Chips are touched through this plunger, which holds a nozzle with a 6 h6 shank and a flat 2.5 mm from centre. It slides 2 mm into a holder whose room is 12.2 across and 7.5 deep, and into the 4 mm bore of a steel spindle behind it. That bore begins 0.7 mm behind the room's floor and is widened to 4.1 for its first 6 mm. A spring in the bore, 3.75 across, pushes it out with 1.4 N. A fixed 2 mm pin, 4 mm from the floor and reaching in to 4.8 from the axis, stops it and must set its angle without play at rest. A key can reach in 6 mm from the floor, a quarter turn anticlockwise from the pin as seen from the nozzle's end. Vacuum, 0.6 bar below ambient, passes through and must not leak much; static must drain to the spindle. The need is 300 a year.

The stem has to guide, seal and conduct at once, so I use phosphor bronze, which runs on steel without grease in the vacuum. It is lapped to 3.99 for the 4 mm bore and is 22 long, because only what lies beyond the widened part guides: 13 mm. A 2 mm hole carries the vacuum.

The head is 12 across and 5.5 long, the room's depth less the travel. Its slot for the pin ends in a 90 degree V. The spring seats the pin there and takes out the play; further along, the slot is 2.02 wide and the head slides freely. The slot's floor lies 4.6 from the axis and leaves 0.75 over the O-ring's groove.

The socket is 4.8 deep, with that O-ring round the shank. An M2 screw, in line with the key's way in, bears on the nozzle's flat and sets its angle. Stem and head are turned first, then the socket, held on the stem.

The part in build123d (millimetres):

```python
"""Nozzle seat. z = 0 is the stem's rear end, and z runs toward the nozzle; at rest the room's floor lies at z = 20."""

from math import cos, radians, sin
from build123d import *

BREAK = 0.3  # edge break and least lead-in
GROOVE_W = 1.2
GLAND = 0.85
HOLDER_L = 12.5
ROOM_Z = 5
ROOM_D = 12.2
CUSHION = 2
STEM_D = 3.99
STEM_L = 22
STEM_HOLE_D = 2
SEAT_D = ROOM_D - 0.2
SEAT_L = STEM_L + HOLDER_L - ROOM_Z - CUSHION
SOCKET_D, SOCKET_Z = 6, STEM_L + 0.7  # takes a nozzle's 6 h6 shank, which a set screw on its flat clocks and locks
SOCKET_GROOVE_Z = SOCKET_Z + 0.5
NOZZLE_SCREW_Z = SEAT_L - 1.5
NOZZLE_SCREW_TURN = 180
GUIDE_D = 2
GUIDE_Z = STEM_L + 2
GUIDE_TURN = 90
GUIDE_SLOT_W = 2.02
GUIDE_SLOT_FLOOR = 4.6
GUIDE_SLOT_R = 0.8
SEAT_OUT = [(STEM_D - 0.4, 0), (STEM_D, BREAK), (STEM_D, STEM_L), (SEAT_D, STEM_L), (SEAT_D, SEAT_L - BREAK), (SEAT_D - 2 * BREAK, SEAT_L)]
SOCKET_IN = [(SOCKET_D, SOCKET_Z), (SOCKET_D, SEAT_L - BREAK), (SOCKET_D + 2 * BREAK, SEAT_L)]


def half_section(outside, inside):
    """Half of a round piece's section, on the XZ plane."""
    with BuildSketch(Plane.XZ) as sketch:
        with BuildLine():
            points = [*outside, *reversed(inside)]
            for (d0, z0, *_), (d1, z1, *radius) in zip(points, [*points[1:], points[0]]):
                if radius:
                    RadiusArc((d0 / 2, z0), (d1 / 2, z1), -radius[0])
                else:
                    Line((d0 / 2, z0), (d1 / 2, z1))
        make_face()
    return sketch.sketch


def band(d, z0, z1):
    return [(d, z0), (d, z1)]


def radial(z, turn, r):
    """A plane that faces outward from a round piece's axis."""
    way = Vector(cos(radians(turn)), sin(radians(turn)), 0)
    return Plane(way * r + (0, 0, z), x_dir=(0, 0, 1), z_dir=way)


BOTTOM = (Align.CENTER, Align.CENTER, Align.MIN)


def guide_slot():
    """About the guide pin at rest, with x toward the nozzle: the spring seats the pin in a V, which leaves no play in the angle."""
    tip, half, end = -GUIDE_D / 2 / sin(radians(45)), GUIDE_SLOT_W / 2, SEAT_L - GUIDE_Z + GUIDE_D
    with BuildSketch() as sketch:
        Polygon((tip, 0), (tip + half, -half), (end, -half), (end, half), (tip + half, half), align=None)
        fillet([v for v in sketch.vertices() if v.X < 0], GUIDE_SLOT_R)
    return sketch.sketch


with BuildPart() as part:
    revolve(half_section(SEAT_OUT, [*band(STEM_HOLE_D, 0, SOCKET_Z), *SOCKET_IN]), Axis.Z)
    groove = SOCKET_GROOVE_Z, SOCKET_GROOVE_Z + GROOVE_W
    revolve(half_section(band(SOCKET_D + 2 * GLAND, *groove), band(0, *groove)), Axis.Z, mode=Mode.SUBTRACT)
    extrude(radial(GUIDE_Z, GUIDE_TURN, GUIDE_SLOT_FLOOR) * guide_slot(), SEAT_D, mode=Mode.SUBTRACT)
    with Locations(radial(NOZZLE_SCREW_Z, NOZZLE_SCREW_TURN, 0)):  # M2
        Cylinder(2 / 2, SEAT_D, align=BOTTOM, mode=Mode.SUBTRACT)

result = part.part
```
